We need the bar that runs down the outside of the thigh in a walking brace, one design for both legs, 20 a year. It holds 100 N m at the locked knee and 60 N m at the hip, both in the fore-and-aft plane, and 74 N m sideways across the hip.

Measure from the hip axis, y back and z up.

- Hip bracket: a channel 35.2 mm wide and 11 mm deep, starting at z -60 and ending at z -114. Six M4 screws at y ±8, z -79, -93 and -107.
- Knee block: an 11 mm deep seat from y -20 to 47.8 with a shoulder at z -380. Two M5 screws at y -3 and 17, z -370.
- A 5 mm cable sheath comes from behind the bracket's lower end and leaves toward the back of the knee, about y 45. It should lie within the bar on the way, clear of trousers.

The brace is over its mass budget, so every gram counts. Expect sweat.

This bar bends both ways. Fore and aft, metal works best at the front and back edges; sideways, the thickness counts. It is milled from 7075-T6, 11 mm thick, and anodised.

It is 320 mm long and 35 mm wide, and widens to 54 mm at the knee to stand on the shoulder. That matters, because the two M5 screws are only 20 mm apart: alone they would see 5,000 N each, or 5,000 / (5 × 11) = 91 MPa on their holes.

An 11 mm slot and a three-cornered window take out the middle, which does little fore and aft. The sheath lies in a groove 8.4 mm wide in the back edge, which leaves two 1.3 mm walls. That is the weakest section: 100,000 / about 770 mm³ = 130 MPa fore and aft, and 74,000 / about 390 mm³ = 190 MPa sideways. Both peak at the same back corner, which sees 320 MPa if they come together: nearly two thirds of the 503 MPa yield.

That holds once, but walking repeats the load. If both peaks come at every step, the corner swings by ±160 MPa about a mean of 160. 7075-T6 endures about ±160 MPa for 5 × 10⁸ cycles only with no mean, and anodising lowers that. So the bar as drawn is not safe for long walking under both peaks, and one must be cycled at the loads of real steps before anyone walks on it. If it cracks, leave the slot solid: this section then sees 96 + 120 = 216 MPa, for 58 g more a bar.

Shorter hollows in the edges and bores from both ends save more weight. Bar and holes are the same from either face, so one part serves both legs.

The model, in CadQuery:

```python
"""Thigh bar."""

import math
import cadquery as cq

HIP_Z = 940
KNEE_Y = 33
KNEE_Z = 540
CLEAR = {4: 4.5, 5: 5.5, 6: 6.6}  # clearance holes
BAR_SCREW_Z, BAR_PITCH, BAR_ROW = -79, 14, 8
BAR_T = 11
BAR_W = 35
BAR_TOP = -60
BAR_FOOT = 20  # its lower end, above the knee axis
BAR_BOTTOM = KNEE_Z - HIP_Z + BAR_FOOT
BAR_SCREWS = [(k * BAR_ROW, BAR_SCREW_Z - n * BAR_PITCH) for n in range(3) for k in (-1, 1)]
BAR_SLOT = (11, -141, -314)  # width, from, to
BAR_WINDOW = [(3, -316, 3.2), (-9, -352, 3.2), (21, -352, 3.2)]
GROOVE_W, BAR_GROOVES = 8.4, [(7.5, -116, -321), (22, -334, -377), (11.5, -64, -113), (-11.5, -64, -102)]
BAR_BORES = [(8, 0, BAR_TOP, -76), (7, -12.6, BAR_BOTTOM, 70), (8, 7, BAR_BOTTOM, 25)]  # from its ends: diameter, y, z and length
KNEE_FRONT = -53
KNEE_SCREWS = [(-36, 30), (-16, 30)]


def outline(corners):
    """A closed (y, z) profile through corners (u, v, radius)."""
    points = [cq.Vector(u, v) for u, v, _ in corners]
    profile = cq.Workplane("YZ")
    for k, p in enumerate(points):
        r = corners[k][2]
        before = (p - points[k - 1]).normalized()
        after = (points[(k + 1) % len(points)] - p).normalized()
        angle = before.getAngle(after)
        reach = r * math.tan(angle / 2)
        start, end = p - before * reach, p + after * reach
        middle = p + (after - before).normalized() * (r * (1 / math.cos(angle / 2) - 1))
        profile = profile.lineTo(start.x, start.y) if k else profile.moveTo(start.x, start.y)
        profile = profile.threePointArc((middle.x, middle.y), (end.x, end.y))
    return profile.close()


BAR_FOOT_SCREWS = [(KNEE_Y + y, KNEE_Z - HIP_Z + z) for y, z in KNEE_SCREWS]

half, flare = BAR_W / 2, BAR_BOTTOM + 32
bar = (
    outline([(-half, BAR_TOP, 5), (-half, flare + 40, 150), (KNEE_Y + KNEE_FRONT, flare, 100), (KNEE_Y + KNEE_FRONT, BAR_BOTTOM, 1),
             (KNEE_Y + 1, BAR_BOTTOM, 4), (KNEE_Y + 1, flare, 40), (half, flare + 44, 80), (half, BAR_TOP, 5)])
    .extrude(BAR_T)
    .moveTo(0, sum(BAR_SLOT[1:]) / 2)
    .slot2D(BAR_SLOT[1] - BAR_SLOT[2], BAR_SLOT[0], 90)
    .cutBlind(BAR_T)
    .cut(outline(BAR_WINDOW).extrude(BAR_T))
    .pushPoints(BAR_SCREWS)
    .circle(CLEAR[4] / 2)
    .cutBlind(BAR_T)
    .pushPoints(BAR_FOOT_SCREWS)
    .circle(CLEAR[5] / 2)
    .cutBlind(BAR_T)
)

for floor, z0, z1 in BAR_GROOVES:
    groove = (
        cq.Workplane("XZ", origin=(0, floor, 0))
        .moveTo(BAR_T / 2, (z0 + z1) / 2)
        .slot2D(z0 - z1, GROOVE_W, 90)
        .extrude(-math.copysign(BAR_W, floor))
    )
    bar = bar.cut(groove)

for d, y, z, length in BAR_BORES:
    bar = bar.cut(cq.Workplane("XY", origin=(BAR_T / 2, y, z)).circle(d / 2).extrude(length))

result = bar
```
